This is the lid of a worm gearbox in a 12 V garage-door motor. It keeps 25 ml of grease in and dust out, at -20 to 50 °C. It carries only the squeeze of a 1 mm gasket.

Datum: the wheel's axis, with Y toward the worm. The housing's rim, within 0.4 mm, follows a 35.5 mm radius, plus a trough from X -23.5 to 23 that ends at Y 48 with its +X corner cut 7.5 x 6. Lugs 17 mm wide reach 41.5 mm at -35° and -145°, and 40.8 mm at 41°. On the -X side the motor's flange curves round at 36 mm.

- M4 screws: (-12.5, 42.5), (28, 21.9), (±27.2, -23.6). They clamp on 6 mm lands, 0.78 mm above the rim.
- Locating pins, 4 mm across, 3 mm high: (-19.9, 42.5), (31.7, -17.6).

Moving parts stay 6 mm below the lands. 50,000 a year.

The lid only has to press on a gasket, between screws up to 68 mm apart. Steel does that with a thin sheet, here 1.21 mm. Galvanised DX51D comes with its zinc on, so no coating step follows.

Everything that turns stays 6 mm lower, so the lid can be flat. One progressive die then cuts the outline and all six holes.

The outline follows the rim and its lugs, so the gasket is backed over its whole width. On the flange side the 35.5 mm radius leaves 0.5 mm.

All holes are 4.4 mm, which gives about 0.2 mm all round the M4 screws and the pins. The pins pass through and stand 3 - 0.78 - 1.21 = 1 mm above the sheet, so they still locate it fully.

The narrowest strip lies between the pin hole at X -19.9 and the edge: 23.5 - 19.9 - 2.2 = 1.4 mm. That exceeds the sheet's thickness, so it punches cleanly.

The model, in FreeCAD:

```python
"""Cover. The origin lies 14.78 mm above the worm's axis, at X -33.5, Y 31 from the wheel's axis; X and Y point as in the brief, and z = 0 is the underside."""

from math import cos, hypot, radians, sin

import FreeCAD as App
import Part
from FreeCAD import Vector

WHEEL = (33.5, -31)
CASE_R, CASE_LEFT, CASE_RIGHT, CASE_BACK, CASE_CUT = 35.5, 10, 56.5, 17, (7.5, 6)
LUGS, LUG_W, LUG_CORNER, BLEND = [(41.5, -35), (41.5, -145), (40.8, 41)], 17, 4, 1.5
COVER_T = 1.21
SCREW_HOLE = 4.4
PIN_HOLE = 4.4


def polar(r, angle, about=(0, 0)):
    return about[0] + r * cos(radians(angle)), about[1] + r * sin(radians(angle))


SCREWS = [(21, 11.5), polar(35.5, 38, WHEEL), polar(36, -41, WHEEL), polar(36, -139, WHEEL)]
PINS = [(13.6, 11.5), polar(36.2, -29, WHEEL)]


def upright_edges(shape):
    return [e for e in shape.Edges if abs(e.CenterOfMass.z - COVER_T / 2) < 1e-4]


def at_wheel_rim(edge):
    c = edge.CenterOfMass
    return abs(hypot(c.x - WHEEL[0], c.y - WHEEL[1]) - CASE_R) < 1e-3


def at_right_lug(edge):
    c = edge.CenterOfMass
    return abs(c.x - CASE_RIGHT) < 1e-3 and c.y < CASE_BACK / 2


def case_outline():
    points = [
        Vector(CASE_LEFT, -20, 0),
        Vector(CASE_RIGHT, -20, 0),
        Vector(CASE_RIGHT, CASE_BACK - CASE_CUT[1], 0),
        Vector(CASE_RIGHT - CASE_CUT[0], CASE_BACK, 0),
        Vector(CASE_LEFT, CASE_BACK, 0),
    ]
    case = Part.Face(Part.makePolygon(points + points[:1])).extrude(Vector(0, 0, COVER_T))
    case = case.makeFillet(BLEND, [e for e in upright_edges(case) if abs(e.CenterOfMass.y - (CASE_BACK - CASE_CUT[1])) < 1e-3])
    case = case.makeFillet(LUG_CORNER, [e for e in upright_edges(case) if abs(e.CenterOfMass.y - CASE_BACK) < 1e-3])

    # the cylinder's seam is turned to lie inside the case
    wheel = Part.makeCylinder(CASE_R, COVER_T)
    wheel.Placement = App.Placement(Vector(*WHEEL), App.Rotation(Vector(0, 0, 1), 90))

    lugs = []
    for reach, angle in LUGS:
        lug = Part.makeBox(LUG_W, LUG_W, COVER_T, Vector(reach - LUG_W, -LUG_W / 2, 0))
        lug = lug.makeFillet(LUG_CORNER, upright_edges(lug))
        lug.Placement = App.Placement(Vector(*WHEEL), App.Rotation(Vector(0, 0, 1), angle))
        lugs.append(lug)

    body = case.multiFuse([wheel] + lugs).removeSplitter()

    # blend the inside corners where the case, the wheel and the lugs meet
    return body.makeFillet(BLEND, [e for e in upright_edges(body) if at_wheel_rim(e) or at_right_lug(e)])


holes = [Part.makeCylinder(SCREW_HOLE / 2, COVER_T, Vector(*at)) for at in SCREWS]
holes += [Part.makeCylinder(PIN_HOLE / 2, COVER_T, Vector(*at)) for at in PINS]

result = case_outline().cut(holes)
Part.show(result)
```
